- Lower half of a small robot's head. Datum: neck axis, z = 0 at 0.6 below the neck's top; x left, y back (mm).
- Upper half: about 55 wide and 72 long where they meet, on a line that rises from z 19 at the front to z 33.5 behind. It has screw bosses at x ±13, y 17 that end 2 below that line.
- Neck: a disc that tapers from 25 across at z −4 to 24.4 at its top, z 0.6, with screw holes at x ±7.3, y 0 and a bore of 7 for five wires.
- Microphone: 6 across and 2.7 high, at y −16.5, underside z 6.4, listening downward.
- Lamp board: underside z 15.5, holes at x ±8.5, y −19.
- A glossy black chin panel, 1.2 thick, lies flush in the front underside, below the microphone, and has a 2.5 hole at x 0, y −16.5 for the sound.
- Loads: the head weighs about 40 g, and the robot falls on its face from 350 high.
- Dry rooms; 10,000 a year.

The chin panel sets the wall. A seat 1.2 mm deep must leave material behind it, so the wall is 2.4 mm and keeps 1.2 mm there. PC-ABS takes the falls and moulds with a clean visible face.

The tool parts along the head's seam and opens in z, so every post, well and hole stands in that direction.

A shallow round recess takes the neck's disc. Above it the floor is raised to z 2.6, which gives the two neck screws 2 mm to bear on. The crown's screws enter from below through wells 4.4 mm across, also with 2 mm floors.

Two posts of 4 mm carry the lamp board. The microphone drops into a cup with a 6.1 mm bore and hears through a 2.5 mm hole in its floor. The 7 mm bore for the wires continues through the floor on the neck's axis.

The model, in build123d:

```python
"""Jaw shell."""

import math
from functools import cache
from build123d import *

CLEAR = 2.2
PILOT = 1.6
INLAY = 1.2
DRAFT = 0.6
WELL_D = 4.4
SEAT = 2
NECK_D = 25
NECK_BORE = 7
LIGHT_HOLES = [(-8.5, 0), (8.5, 0)]
HEAD_LIGHT_AT = (-19, 15.5)
HEAD_SEAM = [(-45, 19), (-32, 19), (-15, 20.5), (0, 24.5), (15, 30), (28, 33), (38, 33.5), (50, 33.5)]
HEAD_PLAN = [(0, -34), (14, -31.5), (24.5, -19), (27.5, 0), (25, 19), (15, 35), (0, 37)]
HEAD_SCREWS, NECK_SCREWS = [(-13, 17), (13, 17)], [(-7.3, 0), (7.3, 0)]
MIC_Y, MIC_Z, MIC_PORT = -16.5, 6.4, 2.5
ROUND = 99                              # a blend that takes up its whole side


def both(half):
    """A symmetric outline from its half at u >= 0."""
    return [*half, *[(-p[0], *p[1:]) for p in half[::-1] if p[0]]]


def at(axis, level, u, v):
    """The point (u, v) across an axis: (y, z) for X, (x, z) for Y, (x, y) for Z."""
    return Vector({"X": (level, u, v), "Y": (u, level, v), "Z": (u, v, level)}[axis])


def outline(axis, level, points, grow=0.0):
    """A closed wire through corners (u, v) or (u, v, radius), moved outward by grow."""
    flat = [Vector(p[0], p[1]) for p in points]
    hand = math.copysign(1, sum(a.cross(b).Z for a, b in zip(flat, flat[1:] + flat[:1])))
    corners = []
    for k, p in enumerate(flat):
        a, b = (flat[k - 1] - p).normalized(), (flat[(k + 1) % len(flat)] - p).normalized()
        half, middle = math.radians(a.get_angle(b)) / 2, (a + b).normalized()
        convex = math.copysign(1, b.cross(a).Z * hand)
        p = p - middle * (convex * grow / math.sin(half))
        r = max(points[k][2] + convex * grow, 0.1) if len(points[k]) > 2 and points[k][2] else 0
        spots = [p + a * (r / math.tan(half)), p + middle * (r / math.sin(half) - r), p + b * (r / math.tan(half))] if r else [p]
        corners.append([at(axis, level, s.X, s.Y) for s in spots])
    edges = []
    for c, following in zip(corners, corners[1:] + corners[:1]):
        edges += [Edge.make_three_point_arc(*c)] if len(c) > 1 else []
        edges += [Edge.make_line(c[-1], following[0])] if (c[-1] - following[0]).length > 1e-6 else []
    return Wire(edges)


def prism(axis, start, end, points, draft=0.0, grow=0.0):
    """The outline drawn out along an axis; with draft it narrows from start to end."""
    first = outline(axis, start, points, grow)
    if not draft:
        return Solid.extrude(Face(first), at(axis, end - start, 0, 0))
    return Solid.make_loft([first, outline(axis, end, points, grow - abs(end - start) * math.tan(math.radians(draft)))], ruled=True)


def post(axis, start, end, place, d, draft=0.0):
    """A pin, boss or hole, d across at start; with draft it narrows toward end."""
    plane, length = Plane(at(axis, start, *place[:2]), z_dir=at(axis, end - start, 0, 0)), abs(end - start)
    if not draft:
        return Solid.make_cylinder(d / 2, length, plane)
    return Solid.make_cone(d / 2, d / 2 - length * math.tan(math.radians(draft)), length, plane)


def cut(*shapes):
    add(list(shapes), mode=Mode.SUBTRACT)


def keep(shape):
    add(shape, mode=Mode.INTERSECT)


def blended(chain, which, closed):
    """The poles that round each corner of a chain; a link is (point, blend across, blend along)."""
    def between(a, b, f):
        return (a[0] + (b[0] - a[0]) * f, *(p + (q - p) * f if max(p, q) < ROUND or p == q else (p, q)[f > 0.5] for p, q in zip(a[1:], b[1:])))
    poles, count = [], len(chain)
    for k in range(count if closed else count - 1):
        a, b = chain[k], chain[(k + 1) % count]
        length = (b[0] - a[0]).length
        first, last = not closed and k == 0, not closed and k == count - 2
        if min(a[which], b[which]) >= ROUND and not (first or last):
            poles += [between(a, b, 0.5), b]
            continue
        f, g = 0 if first else min(a[which] / length, 0.46), 1 if last else 1 - min(b[which] / length, 0.46)
        poles += [between(a, b, f), between(a, b, (f + g) / 2), between(a, b, g)] + [b] * (not last)
    return poles


def sculpt(rows, wall=0.0):
    """A smooth solid over rings of corners (x, y, z, blend across, blend along): facets with blended edges.
    The first and the last ring are flat and are closed. With wall: the same shape that much further in."""
    rings = [[(Vector(p[:3]), p[3], p[4]) for p in row] for row in rows]
    lids = []
    for ring in (rings[0], rings[-1]):
        middle = sum((p[0] for p in ring), Vector()) / len(ring)
        lids.append([(middle + (p[0] - middle) * 0.3, p[1] if p[1] >= ROUND else p[1] * 0.3, p[2]) for p in ring])
    rings = [blended(ring, 1, True) for ring in (lids[0], *rings, lids[1])]
    net = [[p[0] for p in row] for row in zip(*(blended(list(column), 2, False) for column in zip(*rings)))]
    n = len(net[0])
    if wall:
        def facet(i, j):
            return (net[i + 1][(j + 1) % n] - net[i][j]).cross(net[i + 1][j] - net[i][(j + 1) % n]).normalized()
        normals = [[facet(i, j) for j in range(n)] for i in range(len(net) - 1)]
        inward = math.copysign(wall, normals[0][0].dot(net[-1][0] - net[0][0]))
        def moved(i, j):
            near = [normals[a][b] for a in (i - 1, i) if 0 <= a < len(normals) for b in (j - 1, j)]
            mean = sum(near, Vector()) / len(near)
            return net[i][j] + mean * (inward / mean.dot(mean))
        net = [[moved(i, j) for j in range(n)] for i in range(len(net))]
    faces = [Face.make_bezier_surface([[net[i + a][(j + b) % n] for b in range(3)] for a in range(3)]) for i in range(0, len(net) - 1, 2) for j in range(0, n, 2)]
    faces += [Face(Wire([Edge.make_bezier(*(row[(j + b) % n] for b in range(3))) for j in range(0, n, 2)])) for row in (net[0], net[-1])]
    return Solid(Shell(faces)).fix()


def seam_z(y):
    (y0, z0), (y1, z1) = next(pair for pair in zip(HEAD_SEAM, HEAD_SEAM[1:]) if y <= pair[1][0])
    return z0 + (z1 - z0) * (y - y0) / (y1 - y0)


def head_ring(wide, long, shift, height):
    return both([(x * wide, y * long + shift, height(y), ROUND, ROUND) for x, y in HEAD_PLAN])


def near_seam(ring):
    return [(*p[:4], 3) for p in ring]


@cache
def jaw_form(wall=0.0):
    return sculpt([head_ring(0.56, 0.5, 0.5, lambda y: -0.5), head_ring(0.8, 0.78, -0.5, lambda y: 7.5 + 0.07 * y + 0.002 * y * y),
                   head_ring(0.95, 0.95, -0.3, lambda y: seam_z(y) - 8), near_seam(head_ring(1.037, 1.037, 0.2, lambda y: seam_z(y) + 6)),
                   near_seam(head_ring(1.04, 1.04, 0, lambda y: 46 + 0.25 * y))], wall)


def above_seam(side=1):
    line = Edge.make_spline([(-45, y, z) for y, z in HEAD_SEAM])
    a, b = line @ 0, line @ 1
    corners = [b, b + Vector(0, 30, 0), Vector(-45, b.Y + 30, 25 + 80 * side), Vector(-45, a.Y - 30, 25 + 80 * side), a - Vector(0, 30, 0), a]
    return Solid.extrude(Face(Wire([line, *(Edge.make_line(p, q) for p, q in zip(corners, corners[1:]))])), (90, 0, 0))


CHIN_Z, CHIN = 10.2, both([(0, -32.2, 12), (12, -25, 9), (13.5, -9, 1), (6, -13.8, 12)])


def chin_seat(grow=0.0):
    return prism("Z", CHIN_Z + grow, -15, CHIN, -3, grow - 0.15)


def jaw_wells(wall=0.0):
    """The wells for the two screws that hold the crown; with wall, what stands round them."""
    return [post("Z", seam_z(p[1]) - 2 - SEAT * (1 - wall), -20, p, WELL_D + 2.6 * wall, -DRAFT) for p in HEAD_SCREWS]


lights = [(x, HEAD_LIGHT_AT[0]) for x, _ in LIGHT_HOLES]
with BuildPart() as room:
    add(jaw_form(2 * INLAY))
    cut(*jaw_wells(1))
    cut(*[post("Z", HEAD_LIGHT_AT[1], -10, p, 4, -1) for p in lights])       # posts for the light board
    cut(post("Z", MIC_Z + 2, -10, (0, MIC_Y), 8.4, -1), post("Z", 2.6, -10, (0, 0), 23, -20))
with BuildPart() as jaw:
    add(jaw_form())
    cut(room.part)
    keep(above_seam(-1))
    cut(chin_seat() - jaw_form(INLAY))
    cut(*jaw_wells(), post("Z", 0.6, -10, (0, 0), NECK_D - 0.5, -3), post("Z", MIC_Z, 20, (0, MIC_Y), 6.1))
    cut(*[post("Z", -5, 40, p, CLEAR) for p in (*HEAD_SCREWS, *NECK_SCREWS)], post("Z", -5, 9, (0, 0), NECK_BORE), post("Z", -5, 12, (0, MIC_Y), MIC_PORT))
    cut(*[post("Z", HEAD_LIGHT_AT[1] + 1, HEAD_LIGHT_AT[1] - 5, p, PILOT + 0.08, 0.6) for p in lights])

result = jaw.part
```
